- Function: the face to which users bolt their tools on a 6 kg robot arm.
- Tool side to ISO 9409-1-50-4-M6: 63 h8 spigot, 31.5 H7 recess, four M6 on a 50 mm circle at 45° and so on, 6 H7 dowel hole at 0°. The tool face lies 11.5 mm above the datum.
- Datum: the end face of the arm's last link, 77 mm outside and 65 mm bore. It has six M3 threads on a 71 mm circle, first at 30°, and a 3 mm dowel at 15° that stands 2.5 mm proud. A light ring round the face fills it out to 81 mm, bedded in clear silicone that also seals the joint's edge.
- Behind it, a round circuit board hangs on three M3 screws on a 48 mm circle (90°, 210°, 330°).
- Torque about the axis up to 54 N m.
- Dust and splash must not get in, with or without a tool fitted.
- 500 pieces each year.

The standard fixes the tool side, so my choices are what lies behind it. I turn the part from 6061-T6 bar, drill it from both sides and anodise it with the fits masked.

Tightness decides the depth. The M6 threads must be blind, yet long enough for aluminium. With a pilot reaching 1.5 mm into the link, the flange is 13 mm thick at the M6 circle. The threads run 9.7 mm and the drill 11.2, which leaves a 1.8 mm floor if the holes are finished with a flat-bottomed cutter. They must be: the 1.5 mm point of a common drill would leave only 0.3 mm. The recess is 6 mm deep over a 7 mm floor.

A rim 4.5 mm thick goes out to 81 mm and takes six countersunk M3 screws. Their heads fit between the 63 mm spigot and the chamfered edge, so a tool can sit flat. At 54 N m the 71 mm circle sees 54 / 0.0355 = 1520 N. The screws stand in clearance holes and hold by friction: at 1.5 kN each, 6 x 1500 x 0.1 = 900 N. The dowel takes the other 620 N, which presses on the aluminium with 620 / (3 x 2.5) = 83 MPa, and that is light.

The dowel's hole is blind. At 2.5 mm, just as much as the dowel stands proud, a dowel that is slightly long would hold the flange off its seat. So the hole is 3 mm deep with a flat bottom, which leaves 1.5 mm of the rim.

The six screw holes open into the joint inside the silicone at its edge, and the bare pilot, 0.02 mm loose all round, wouldn't keep splash from going on into the bore. So the pilot gets a thin coat of silicone when the flange is fitted, of a neutral-curing kind that spares the circuit board. The seat under the screws is kept clean, because they hold by friction.

The part in FreeCAD (millimetres):

```python
"""Tool flange. z runs toward the tool: the link's end face, the brief's datum, is at z = 35, and the tool face at z = 46.5."""

import math
import FreeCAD as App
import Part
from FreeCAD import Vector

FIT = 0.02
LEAD_IN = 0.5
WRIST_R = 40.5
PLATE_Z = 35
SPIGOT_Z = 39.5
FACE_Z = 46.5
BODY_BORE = 32.5
FLANGE_PCR = 35.5
FLANGE_PILOT = 1.5  # fitted with a coat of silicone, which keeps splash from the screw holes out of the bore
LAMPS = 6
ISO_SPIGOT, ISO_RECESS, ISO_DEPTH, ISO_PCR, ISO_DOWEL = 31.5, 15.75, 6, 25, 6  # ISO 9409-1-50-4-M6
ISO_THREAD, ISO_RUN_OUT, DOWEL_IN = 9.7, 1.5, 7  # blind, so that nothing gets in; run-out in pitches
TOOL_POST_R = 24
TOOL_POST_ANGLES = (90, 210, 330)
FLANGE_DOWEL = 3
FLANGE_DOWEL_IN = 2.5
FLANGE_DOWEL_HOLE = FLANGE_DOWEL_IN + 0.5  # so that a slightly long dowel can't hold the flange off its seat
FLANGE_DOWEL_ANGLE = 15
FLANGE_BACK = PLATE_Z - FLANGE_PILOT
METRIC = {2.5: (0.45, 2.9, 4.5, 5, 2), 3: (0.5, 3.4, 5.5, 6.2, 2.5), 4: (0.7, 4.5, 7, 7.5, 3), 5: (0.8, 5.5, 8.5, 9.5, 4), 6: (1, 6.6, 10, 11, 5), 8: (1.25, 9, 13, 15, 6)}
SUNK_HEAD = 2.24
UP = Vector(0, 0, 1)
DOWN = Vector(0, 0, -1)


def sin(degrees):
    return math.sin(math.radians(degrees))


def cos(degrees):
    return math.cos(math.radians(degrees))


def polar(r, angles, z=0):
    return [Vector(r * cos(a), r * sin(a), z) for a in angles]


def spaced(count):
    """Even angles that straddle the x axis."""
    return [(k + 0.5) * 360 / count for k in range(count)]


def eased(*corners):
    """A half section from its corners (r, z); a third number chamfers that corner."""
    points = []
    for k, (r, z, *chamfered) in enumerate(corners):
        for other in (corners[k - 1], corners[(k + 1) % len(corners)]) if chamfered else ():
            share = chamfered[0] / math.dist((r, z), other[:2])
            points.append((r + (other[0] - r) * share, z + (other[1] - z) * share))
        if not chamfered:
            points.append((r, z))
    return points


def half_section(points):
    corners = [Vector(r, 0, z) for r, z in points]
    return Part.Face(Part.makePolygon(corners + corners[:1]))


def revolved(points):
    return half_section(points).revolve(Vector(0, 0, 0), UP, 360)


def drilled_depth(m, depth, run_out=3):
    return depth + run_out * METRIC[m][0]


def bored(p, d, depth, way=DOWN):
    return Part.makeCylinder(d / 2, depth, p, way)


def tapped(p, m, depth, run_out=3, way=DOWN):
    """A blind thread from p, with the tap drill's run-out."""
    thread = bored(p, m, depth, way)
    drill = bored(p, m - METRIC[m][0], drilled_depth(m, depth, run_out), way)
    return thread.fuse(drill).removeSplitter()


def countersunk(p, m, depth, under=0.0, over=0.1):
    """A clearance hole for ISO 10642, its head `under` below p; the cone runs on `over` above it."""
    top, hole = SUNK_HEAD * m / 2 + under + over, METRIC[m][1] / 2
    tool = revolved([(0, over), (top, over), (hole, hole - top + over), (hole, -depth), (0, -depth)])
    return tool.translated(p)


ISO_ANGLES = spaced(4)


def flange_dowel(z):
    """Clocks the tool flange, whose own dowel hole marks the zero of J6."""
    return polar(FLANGE_PCR, [FLANGE_DOWEL_ANGLE], z)[0]


def tool_flange_section():
    pilot = BODY_BORE - FIT
    return eased((0, FLANGE_BACK), (pilot, FLANGE_BACK, 0.3), (pilot, PLATE_Z), (WRIST_R, PLATE_Z), (WRIST_R, SPIGOT_Z, 1), (ISO_SPIGOT - 0.01, SPIGOT_Z),
                 (ISO_SPIGOT - 0.01, FACE_Z, LEAD_IN), (ISO_RECESS, FACE_Z, LEAD_IN), (ISO_RECESS, FACE_Z - ISO_DEPTH), (0, FACE_Z - ISO_DEPTH))


flange = revolved(tool_flange_section())
holes = [tapped(p, 6, ISO_THREAD, ISO_RUN_OUT) for p in polar(ISO_PCR, ISO_ANGLES, FACE_Z)]
holes.append(bored(Vector(ISO_PCR, 0, FACE_Z), ISO_DOWEL, DOWEL_IN))
holes += [countersunk(p, 3, SPIGOT_Z - PLATE_Z) for p in polar(FLANGE_PCR, spaced(LAMPS), SPIGOT_Z)]
holes.append(bored(flange_dowel(PLATE_Z + FLANGE_DOWEL_HOLE), FLANGE_DOWEL, FLANGE_DOWEL_HOLE))
holes += [tapped(p, 3, 7, way=UP) for p in polar(TOOL_POST_R, TOOL_POST_ANGLES, FLANGE_BACK)]
for hole in holes:
    flange = flange.cut(hole)

result = flange.removeSplitter()
Part.show(result)
```
